- Backbone of a 0.63 kg quadcopter. Datum: middle of the four rotors, x left, y rearward, mm.
- Motors at ±89.5, ±50: four M2 on a 12 circle, one hole 20° inward of straight outboard; shaft clip needs 6 clear. Leads drop beside the body.
- M3: posts at ±29, y −38.5 and 34; boards on a 30.5 square at y 16, heads flush on top.
- M2: fan, 20 square at y −43, airway 22; others ±22.8 at −26 and 30.2, ±18 at −70, ±11 at 58.
- Shell tabs 6.4 long: 3.4 thick at ±16.6, −84; 4.5 at ±24, −18 and ±20.6, 57.
- Strap 12 x 1 at ±18, 44. Cable ways 8 at ±21, −47.
- Covered by neighbours: 32 x 70 at y 15.5; ahead of −90; behind 51.
- Body room: y −107.3 to 72, 47 wide at −103, 66 amidships.
- Per motor: 23 g, 3.3 N thrust, 1.6 J in a fall.
- 300 a year.

The fall decides the material. A laminate arm of this size breaks before it has taken 1.6 J, while aluminium 7075-T6 bends and goes on absorbing. I rout the plate and its four arms as one piece, 3 mm thick, then tumble the edges that leads and strap run over and anodise it.

Each arm is a V of two struts 7 mm wide, one straight across and one at 25°. The gap between them lets the motor leads down. At its inner end the two struts give 21 mm³ on a 53 mm lever: 8 MPa at full thrust, and yield at about 190 N on the motor. The plastic moment of about 15 N m takes 1.6 J with a set of 6° at most.

The tab slots have 0.3 mm of play all round. M2 holes for printed neighbours are 2.7 mm, because those pieces set the pitch. Three windows, 26 x 12, 20 x 40 and 12 x 15 mm, save mass where neighbours cover them.

The model, in CadQuery:

```python
"""Base plate. x and y are from the middle of the four rotors; z is up from the ground under the feet, so the plate lies at 39.5 to 42.5."""

import math
import cadquery as cq

SIDES = (1, -1)
PLAY = 0.3                                    # round printed pieces that slip into place
M2_CLEAR = 2.2
M3_CLEAR = 3.2
M2_FREE = 2.7                                 # clearance hole where a printed piece sets the pitch
M3_SINK = 6.72                                # ISO 10642 M3 head
ROTOR_X, ROTOR_Y = 89.5, 50
MOTOR_PCD, MOTOR_CLIP_HOLE = 12, 6            # motor face: 4 x M2 on a 12 circle
PLATE_Z, PLATE_T = 39.5, 3
BODY_W, MID_FRONT, MID_REAR, TAIL_Y, TAIL_W = 33, -59, 52, 72, 27.5   # widths are from the middle plane
TONGUE = [(16, -107), (21.5, -103), (26.5, -80), (28.5, MID_FRONT)]    # under the nose
STRUT_W, STRUT_ANGLE, PAD_R, NUB_R, NUB_W = 7, 25, 9.5, 12, 6
ARM_WINDOW_X = 36.5                           # 2.5 screw diameters outboard of the standoffs
CABLE_X, CABLE_Y, CABLE_HOLE = 21, -47, 8     # passes the plugs, then takes a split grommet 5 x 8 x 11
STRAP_Y, STRAP_W, STRAP_T = 44, 12, 1
PLATE_WINDOWS, PLATE_WINDOW_R = [(-97, 26, 12), (5, 20, 40), (60.5, 12, 15)], 4
POST_X = 29
POST_YS = (-38.5, 34)
HULL_SCREWS = [(18.3, -84, 33.5), (26.2, -18, 29), (22.8, 57, 31)]
TAB_W = 6.4
TAB_T = (3.4, 4.5, 4.5)
HOOD_SCREWS = [(s * 22.8, y) for s in SIDES for y in (-26, 30.2)]
PACK = (35, 75, 25)
TAIL_SCREWS = [(s * 11, 58) for s in SIDES]
MOUNT_SCREWS = [(s * 18, -70) for s in SIDES]
STACK_Y = 16
STACK_PITCH = 30.5
STACK_HOLES = [(a * STACK_PITCH / 2, STACK_Y + b * STACK_PITCH / 2) for a in SIDES for b in SIDES]
VTX_Y = -43
VTX_PITCH = 20
FAN_HOLE = 22
VTX_HOLES = [(a * VTX_PITCH / 2, VTX_Y + b * VTX_PITCH / 2) for a in SIDES for b in SIDES]


def polar(r, angle, centre=(0, 0)):
    return centre[0] + r * math.cos(math.radians(angle)), centre[1] + r * math.sin(math.radians(angle))


def both_halves(points):
    """A symmetric outline from the points of its +x half."""
    return points + [(-x, y) for x, y in points[::-1]]


def corners(body, *places):
    """The upright edges of a body that lie nearest to these places."""
    edges = body.edges("|Z").vals()
    return body.newObject([min(edges, key=lambda e: math.dist((e.Center().x, e.Center().y), p)) for p in places])


def motor_turn(side, end):
    """The way that a motor's leads leave it: along the slanted strut."""
    return math.degrees(math.atan2(-end * math.sin(math.radians(STRUT_ANGLE)), -side * math.cos(math.radians(STRUT_ANGLE))))


MOTOR_HOLES = [polar(MOTOR_PCD / 2, motor_turn(side, end) + 45 + 90 * k, (side * ROTOR_X, end * ROTOR_Y)) for side in SIDES for end in SIDES for k in range(4)]
POSTS = [(s * POST_X, y) for s in SIDES for y in POST_YS]
PLATE_SCREWS = HOOD_SCREWS + MOUNT_SCREWS + TAIL_SCREWS
PLATE_HOLES = {M2_CLEAR: MOTOR_HOLES + VTX_HOLES, M2_FREE: PLATE_SCREWS, M3_CLEAR: POSTS}


def base():
    return cq.Workplane("XY", origin=(0, 0, PLATE_Z))


def top(plate):
    return plate.faces(">Z").workplane(origin=(0, 0, 0))


def rounded_window(places, width, length, r):
    return base().pushPoints(places).rect(width, length).extrude(PLATE_T).edges("|Z").fillet(r)


def make_arm():
    """The front left arm: a straight and a slanted strut, the motor pad and its bumper nub."""
    hub, slant = (ROTOR_X, -ROTOR_Y), math.radians(STRUT_ANGLE)
    slanted = lambda x, off: (x, -ROTOR_Y + (ROTOR_X - x) * math.tan(slant) + off * STRUT_W / 2 / math.cos(slant))
    crotch = ROTOR_X - (STRUT_W - MID_REAR + ROTOR_Y + STRUT_W / 2 / math.cos(slant)) / math.tan(slant)
    strut = [(BODY_W - 6, -MID_REAR), (ROTOR_X, -MID_REAR), slanted(ROTOR_X, 1), slanted(BODY_W - 6, 1)]
    pad = base().moveTo(*hub).circle(PAD_R).extrude(PLATE_T)
    nub = base().moveTo(*polar(NUB_R / 2, -45, hub)).slot2D(NUB_R + NUB_W, NUB_W, -45).extrude(PLATE_T)
    arm = base().polyline(strut).close().extrude(PLATE_T).union(pad).union(nub)
    arm = corners(arm, polar(PAD_R, -63, hub), polar(PAD_R, -27, hub)).fillet(3)
    arm = corners(arm, polar(PAD_R, 192, hub), polar(PAD_R, 133, hub)).fillet(16)
    gap = (
        base()
        .polyline([(ARM_WINDOW_X, STRUT_W - MID_REAR), (crotch, STRUT_W - MID_REAR), slanted(ARM_WINDOW_X, -1)])
        .close()
        .extrude(PLATE_T)
        .edges("|Z")
        .fillet(2)
    )
    return arm, gap


def make_base_plate():
    arm, gap = make_arm()
    four = lambda shape: shape.mirror("YZ", union=True).mirror("XZ", union=True)
    edge = TONGUE + [(BODY_W - 1, MID_FRONT), (BODY_W, -MID_REAR), (BODY_W, MID_REAR), (TAIL_W, MID_REAR + 6), (TAIL_W, TAIL_Y)]
    root_y = ROTOR_Y - (ROTOR_X - BODY_W) * math.tan(math.radians(STRUT_ANGLE)) - STRUT_W / 2

    plate = base().polyline(both_halves(edge)).close().extrude(PLATE_T).union(four(arm))
    plate = corners(plate, *both_halves([(BODY_W, -root_y), (BODY_W, root_y)])).fillet(6)
    plate = corners(plate, *both_halves(TONGUE[:3] + edge[-3:])).fillet(4)
    plate = corners(plate, *both_halves([TONGUE[3], (BODY_W, -MID_REAR)])).fillet(1.5)
    plate = corners(plate, *both_halves([(BODY_W - 1, MID_FRONT)])).fillet(1)
    plate = plate.cut(four(gap))
    plate = top(plate).rarray(2 * ROTOR_X, 2 * ROTOR_Y, 2, 2).hole(MOTOR_CLIP_HOLE)

    # ways for cables, strap and tabs
    plate = top(plate).pushPoints([(s * CABLE_X, CABLE_Y) for s in SIDES]).hole(CABLE_HOLE)
    strap_places = [(s * (PACK[0] + STRAP_T) / 2, STRAP_Y) for s in SIDES]
    plate = plate.cut(base().pushPoints(strap_places).slot2D(STRAP_W + 3, 2.6, 90).extrude(PLATE_T))
    for (x, y, _), thick in zip(HULL_SCREWS, TAB_T):
        places = [(s * (x - thick / 2), y) for s in SIDES]
        plate = plate.cut(rounded_window(places, thick + 2 * PLAY, TAB_W + 2 * PLAY, 1 + PLAY))

    plate = top(plate).pushPoints([(0, VTX_Y)]).hole(FAN_HOLE)   # the fan blows down through it
    for y, width, length in PLATE_WINDOWS:
        plate = plate.cut(rounded_window([(0, y)], width, length, PLATE_WINDOW_R))
    for d, places in PLATE_HOLES.items():
        plate = top(plate).pushPoints(places).hole(d)
    return top(plate).pushPoints(STACK_HOLES).cskHole(M3_CLEAR, M3_SINK, 90)   # flush under the battery's pad


result = make_base_plate()
```
